- Mechanical port on a robot's chest to which a head or an arm is bolted from outside. Three per robot, 30 a year.
- Datum: the port's axis.
- Outside: the attachment has a flat face and eight M4 screws on a 58 mm circle, the first at 22.5°. Nobody can reach behind to hold a nut.
- Behind: a sheet channel, 82 mm wide, with four M4 screw holes at (±14, ±14) and a 20 mm hole on the axis. It has clearance holes behind the eight screws.
- The port's outer face must stand 6 mm off the channel, to leave room for threads and screw tips.
- Cables may pass along the axis in a standard grommet for a 20 mm hole.
- Load: up to the whole 2.5 kg payload, 25 N, in any direction.
- Apart from the grommet's lip, nothing may stand proud of the outer face. The lip is 25 mm across and 2 mm high, and where a grommet is fitted the attachment's face has an opening or recess that clears it.

The attachment needs a flat face with fixed threads behind it. A plain disc with pressed-in nuts gives both, so no solid block has to be machined. It is 2 mm 6061-T6, laser-cut, with the holes for the pressed-in parts drilled to size afterwards.

- The disc is 72 mm across, which leaves 7 mm outside the 58 mm screw circle and fits within the channel's 82 mm.
- Eight 5.4 mm holes take M4 clinch nuts from behind. Steel threads also survive repeated changes of head and arms better than threads in 2 mm of aluminium.
- Four 7.1 mm holes at (±14, ±14) take M4 clinch standoffs, 6 mm long and flush in the front face. They set the distance to the channel and leave 4 mm behind the disc for the 2 mm high nuts. The 25 N load is small for four M4 screws.
- The middle hole is 20.1 mm for the grommet. All three ports have it, so one part serves head and arms.

CAD program (CadQuery, mm):

```python
"""Mount flange. An arm or the head is bolted on from outside, into eight M4 nuts behind the flat face; its middle is bored for the leads and their grommet."""

import math
import cadquery as cq

SIDES = (-1, 1)
SHEET = 2  # the disc's thickness
NUT_HOLE_M4 = 5.4
FLANGE_D = 72
FLANGE_CIRCLE = 58
FLANGE_NUTS = [(FLANGE_CIRCLE / 2 * math.cos(a), FLANGE_CIRCLE / 2 * math.sin(a)) for a in (math.radians(45 * (k + 0.5)) for k in range(8))]  # M4
FLANGE_SCREWS = [(i * 14, j * 14) for i in SIDES for j in SIDES]
FLANGE_STANDOFF_D = 7.1
GROMMET = (20, 15, 25)
GROMMET_CUT = GROMMET[0] + 0.1

flange = (
    cq.Workplane("XY")
    .circle(FLANGE_D / 2)
    .circle(GROMMET_CUT / 2)
    .pushPoints(FLANGE_NUTS)
    .circle(NUT_HOLE_M4 / 2)
    .pushPoints(FLANGE_SCREWS)
    .circle(FLANGE_STANDOFF_D / 2)
    .extrude(SHEET)
)

result = flange
```
